A pleated filter pack with 6 mm folds must clip over the outside of a pool robot's basket wall and come off by hand for rinsing. The datum is the middle of that wall's outer face. The wall's windows reach 85.5 mm to each side and 57.5 mm up and down. Ledges and stops on the wall leave 124.4 mm of height. The basket's side walls lie at ±103.3 mm; each has a bead 1.2 mm proud, whose far edge is 20.4 mm behind the datum. Two pairs of backing ribs at ±40 mm stand 8.2 to 8.5 mm in front of the wall, near its upper and lower edges. The hull leaves 118 mm to each side. Suction pushes the pack outward with up to 5 kPa. 120,000 are needed a year, for use in chlorinated water.

At 5 kPa the panel is pushed off with 0.005 x 182 x 124 = 113 N, far too much for clips that a thumb can open. The ribs must take it. The frame is therefore 8 mm deep, which leaves 0.2 to 0.5 mm to the ribs, and its two upright bars, 6 mm wide, stand exactly in front of them.

It is a tray of 182 x 124 mm, open toward the wall, with a 2.4 mm rim and a 1.4 mm grid. The pack lies in it and is bonded with hot melt. Three large openings leave most of the pleats free.

At each side a strap 30 mm wide and about 1.8 mm thick reaches round the basket's corner. Its hook takes 0.9 mm of the bead, and its end flares outward as a pull tab. ABS is springy enough for that. An opening in each strap lets a blade of the mould form the hook, so two plates do without slides.

The part in CadQuery (millimetres):

```python
"""Filter frame. Z points away from the basket's wall. A strap hooks round each corner of the basket; its tab is pulled outward to take the frame off."""

import math
import cadquery as cq

DRAFT = 1.0
SHUT_OFF = 3.5
GUIDE_X = 40
FILTER_HALF = 91
FILTER_Z = (46, 170)
FILTER_THICK = 8
FILTER_RIM = 2.4
FILTER_GRID = 1.4
FILTER_STRAP = 30
FILTER_HOOK = (103.6, -20.6, 14)


def slope(degrees):
    return math.tan(math.radians(degrees))


FILTER_PLAN = (2 * FILTER_HALF, FILTER_Z[1] - FILTER_Z[0], 4)
STRAP_INSIDE = ((103.8, 0), (105.2, -22.5), (109, -30))
STRAP_OUTSIDE = ((111, -30), (107, -22), (105.5, 1.8))


def filter_block(height, inset=0.0):
    """The rounded plan, moved inward by inset and narrowing upward by the draft."""
    length, width, r = FILTER_PLAN
    plan = cq.Sketch().rect(length - 2 * inset, width - 2 * inset).vertices().fillet(r - inset)
    return cq.Workplane("XY").placeSketch(plan).extrude(height, taper=DRAFT)


def hook_eyes():
    """The openings in the straps, through which the mould forms the hooks."""
    x, z, width = FILTER_HOOK
    top = 3
    spread = 2 * (top - z) * slope(SHUT_OFF)
    return (
        cq.Workplane("XY", origin=(0, 0, top))
        .pushPoints([(x + 4, 0), (-x - 4, 0)])
        .rect(8 + spread, width + spread)
        .extrude(z - top, taper=SHUT_OFF)
    )


def filter_hollow():
    return filter_block(FILTER_THICK - FILTER_GRID, FILTER_RIM).faces(">Z").edges().fillet(FILTER_GRID / 2)


(x, z, width), grid = FILTER_HOOK, FILTER_THICK - FILTER_GRID
strap = [(FILTER_HALF - 1, 1.8), (FILTER_HALF - 1, 0), *STRAP_INSIDE, *STRAP_OUTSIDE]
hook = [(x, z), (x + 2.4, z), (x + 3.8, z - 5), (x + 3.4, z - 5), (x, z - 0.6)]
panes = ((5 - FILTER_HALF, -GUIDE_X - 3), (3 - GUIDE_X, GUIDE_X - 3), (GUIDE_X + 3, FILTER_HALF - 5))

frame = filter_block(FILTER_THICK).faces(">Z").edges().chamfer(1.5).cut(filter_hollow())
for x0, x1 in panes:
    frame = frame.cut(
        cq.Workplane("XY", origin=((x0 + x1) / 2, 0, grid))
        .rect(x1 - x0, FILTER_PLAN[1] - 10)
        .extrude(FILTER_GRID)
        .edges("|Z")
        .fillet(3)
    )

strap_body = (
    cq.Workplane("XZ")
    .polyline(strap)
    .close()
    .extrude(FILTER_STRAP, both=True)
    .edges(cq.selectors.NearestToPointSelector((103.8, 0, 0)))
    .fillet(7.3)
    .edges(cq.selectors.NearestToPointSelector((105.5, 0, 1.8)))
    .fillet(9.1)
    .intersect(cq.Workplane("XY", origin=(0, 0, -31)).rect(240, FILTER_STRAP).extrude(34, taper=DRAFT))
)
hook_body = (
    cq.Workplane("XZ")
    .polyline(hook)
    .close()
    .extrude(width, both=True)
    .intersect(cq.Workplane("XY", origin=(0, 0, z)).rect(240, width).extrude(-6, taper=DRAFT))
)
side = strap_body.union(hook_body)
frame = frame.union(side).union(side.mirror("YZ")).cut(hook_eyes())

result = frame
```
